- Closes one side of a robot's electronics bay; opened only for service, with a screwdriver, and swings down.
- Datum: bay's middle x = 0, vehicle's middle y = 0, floor z = 0.
- Bay: end walls at x ±119, underside at z 118, lintel from z 307 up, rim at y 241.5. A 6 mm foam seal between door and rim is to be squeezed to 4.5; it pushes out with up to 150 N.
- Two hinges, pin at y 228, z 109.5; their leaves take M3 screws from below at x ±73 and ±97, y 238, under a face at z 112.
- Two shoulder screws stand out of the end walls at y 236, z 200: shoulder 5.5 mm, from x ±119.8 to ±125.8.
- An outer panel, bedded on sealant, has M3 studs with 4.5 mm collars at x ±100, z 242 and 290.
- A fixed strip begins at z 312.
- Splash; 300 a year.

The seal sets the door's plane: 241.5 + 4.5 puts its inner face at y 246. I fold it from 2 mm 5052 as a shallow tray, 248 mm wide and 198 high, with flanges 17 mm deep at both sides and below. They stiffen it against the foam's push and carry the hardware. The lower corners are cut back by 5 mm, so the flanges fold without touching.

The side flanges take the shoulder screws in upright slots of 8.5 × 5.7 mm. Upright, the door can shift 1.5 mm each way, and along the shoulders about 2, so hinges and screws needn't agree exactly. Outward there is almost no play. The slots sit 0.1 mm further out than the screws, because the foam holds the door against them, and so they set the squeeze.

The hinge screws get pressed-in nuts in 4.2 mm holes in the bottom flange. The panel's studs pass through 5.5 mm holes. These lie inside the foam's ring, so the panel's sealant must shut them.

The model, in CadQuery:

```python
"""Service door."""

import cadquery as cq

WIDTH = 500
SHEET = 2
ENDS = (-1, 1)
CLINCH_HOLE = {3: 4.2, 4: 5.4, 6: 8.7}
STUD_HOLE = 5.5  # clears the 4.5 mm collar of the panel's M3 studs
DOOR_X, DOOR_Z, DOOR_TOP, DOOR_FLANGE = 124, 112, 310, 17
DOOR_Y = WIDTH / 2 - SHEET
PANEL_STUDS = [(x, z) for x in (-100, 100) for z in (242, 290)]
HINGE_X = 85
HINGE_Y = 228
HINGE_HOLE_X = 12
HINGE_MOVING_Y = 10
DOOR_SCREW_Y, DOOR_SCREW_Z = 236, 200  # two shoulder screws hold the door shut
DOOR_SHOULDER = (5.5, 6)
DOOR_SLOT = (8.5, 5.7)


def block(width, depth, height, y, z, bends, radius):
    """A block centred on x, standing on y and z, with its bend edges rounded."""
    return (
        cq.Workplane("XY", origin=(0, y, z))
        .box(width, depth, height, centered=(True, False, False))
        .edges(bends)
        .fillet(radius)
    )


def door_leaf():
    back = DOOR_Y - DOOR_FLANGE
    corner = 2 * SHEET + 1
    low, height = DOOR_Z + corner, DOOR_TOP - DOOR_Z - corner
    width = 2 * (DOOR_X - corner)

    bends = "|Z and >Y"
    sides = block(2 * DOOR_X, DOOR_FLANGE, height, back, low, bends, 2 * SHEET).cut(
        block(2 * (DOOR_X - SHEET), DOOR_FLANGE - SHEET, height, back, low, bends, SHEET)
    )

    bends = "|X and >Y and <Z"
    bottom = block(width, DOOR_FLANGE, DOOR_TOP - DOOR_Z, back, DOOR_Z, bends, 2 * SHEET).cut(
        block(width, DOOR_FLANGE - SHEET, DOOR_TOP - DOOR_Z - SHEET, back, DOOR_Z + SHEET, bends, SHEET)
    )

    stud_holes = (
        cq.Workplane("XZ", origin=(0, DOOR_Y, 0))
        .pushPoints(PANEL_STUDS)
        .circle(STUD_HOLE / 2)
        .extrude(SHEET)
    )
    hinge_holes = (
        cq.Workplane("XY", origin=(0, HINGE_Y + HINGE_MOVING_Y, DOOR_Z))
        .pushPoints([(e * HINGE_X + k * HINGE_HOLE_X, 0) for e in ENDS for k in ENDS])
        .circle(CLINCH_HOLE[3] / 2)
        .extrude(SHEET)
    )
    return sides.union(bottom).cut(stud_holes).cut(hinge_holes)


screw_slots = (
    cq.Workplane("YZ")
    .center(DOOR_SCREW_Y + (DOOR_SLOT[1] - DOOR_SHOULDER[0]) / 2, DOOR_SCREW_Z)  # the gasket presses the door outward
    .slot2D(*DOOR_SLOT, 90)
    .extrude(DOOR_X, both=True)
)
door = door_leaf().cut(screw_slots)

result = door
```
